One control does two jobs in this microscope: swung round the tube, it turns the analyzer; pulled, it draws the analyzer 20 mm out of the beam. The part to design is the rod that the user holds.

Distances are from the optical axis, with the analyzer in:
- The analyzer's cell is 22 mm across, with a radial M3 thread through its 3.5 mm wall. Nothing may stand out inside.
- The rod passes a turning scale ring through a 3.5 mm hole, from 31 to 36 mm. It turns this ring, and must stop against its outside when pushed home. Above the hole a lip stands 0.5 mm out from the ring; its underside is 1.95 mm from the hole's axis.
- A sprung ball of 1.5 mm, at 33.5 mm, must click at both ends of the pull.
- Fingers need at least 15 mm between ring and grip.
- Side force at the grip: 5 N, also when pulled out.
- Handled daily, so it mustn't rust or stain.
- Yearly quantity: 2,000.

Everything on this rod is round, so it is one turned piece, in free-cutting steel with chrome plating against hands. The thread is masked.

The M3 end reaches 3.3 mm into the cell's 3.5 mm wall and is secured with thread lock. A 3.46 mm stem slides in the ring's 3.5 mm hole. At 36.5 mm from the optical axis it steps up to 5 mm, and that shoulder stops the push against the outside of the ring's lip, which it overlaps by 0.55 mm. A 4.2 mm shank with its shoulder at 36 mm doesn't get home: it reaches 2.1 mm from the rod's axis, 0.15 mm too far to pass under the lip, so the rod stops 0.5 mm short and the ball misses its groove. The lip bears on one side of the shoulder only, but the ring's hole, 5 mm long, keeps the rod straight.

Two grooves, 20 mm apart, come under the ball at the two ends of the pull. They are 1.1 mm wide and 0.3 mm deep. A 1.5 mm ball sinks only 0.24 mm into that width, so it rests on both edges without play.

The grip is 7 mm across and 9.5 mm long, with three grooves, and begins 22 mm outside the ring. The weakest section is the M3 root, 2.39 mm across, at the cell's rim. 5 N at the grip's end acts 56.5 mm from it: 283 N mm gives about 210 MPa even if the ring takes none of the bending, still well below the drawn steel's yield.

The model, in CadQuery:

```python
"""Analyzer screw. The rod that turns the analyzer and pulls it out of the beam.

The origin is the threaded tip, 7.7 mm from the optical axis; +Z runs outward to the grip.
"""

import cadquery as cq

SCALE_D = 72
SCALE_LIP = 0.5  # the ring's lip stands out this far, and stops the rod's shoulder
NECK_D = 62
ANALYZER_D = 22
ROD_D, ROD_SHANK_D, ROD_TIP, ROD_THREAD, ROD_END, ROD_KNOB, ROD_GRIPS, ROD_DETENT_R = 3.5, 5, 7.7, 4.5, 58, (7, 9.5), 3, 33.5  # ROD_TIP, ROD_END and ROD_DETENT_R are distances from the optical axis
ANALYZER_TRAVEL = (NECK_D - ANALYZER_D) / 2


def section(*points):
    """Half section of a round piece, from (diameter, z) corners."""
    return cq.Workplane("XZ").polyline([(d / 2, z) for d, z in points]).close()


ROD_SHOULDER, ROD_L, ROD_GROOVE = SCALE_D / 2 + SCALE_LIP - ROD_TIP, ROD_END - ROD_TIP, (1.1, 0.3)

(d, long), (wide, deep), stem = ROD_KNOB, ROD_GROOVE, ROD_D - 0.04
groove = lambda d, z: [(d, z - wide / 2), (d - 2 * deep, z - wide / 2), (d - 2 * deep, z + wide / 2), (d, z + wide / 2)]
clicks = [p for out in (ANALYZER_TRAVEL, 0) for p in groove(stem, ROD_DETENT_R - ROD_TIP - out)]
grips = [p for k in range(1, ROD_GRIPS + 1) for p in groove(d, ROD_L + long * k / (ROD_GRIPS + 1))]
screw = section(
    (0, 0), (2, 0), (3, 0.5), (3, ROD_THREAD), (stem, ROD_THREAD), *clicks, (stem, ROD_SHOULDER), (ROD_SHANK_D, ROD_SHOULDER), (ROD_SHANK_D, ROD_L),
    (d - 1, ROD_L), (d, ROD_L + 0.5), *grips, (d, ROD_L + long - 0.5), (d - 1, ROD_L + long), (0, ROD_L + long),
).revolve(360, (0, 0, 0), (0, 1, 0))

result = screw
```
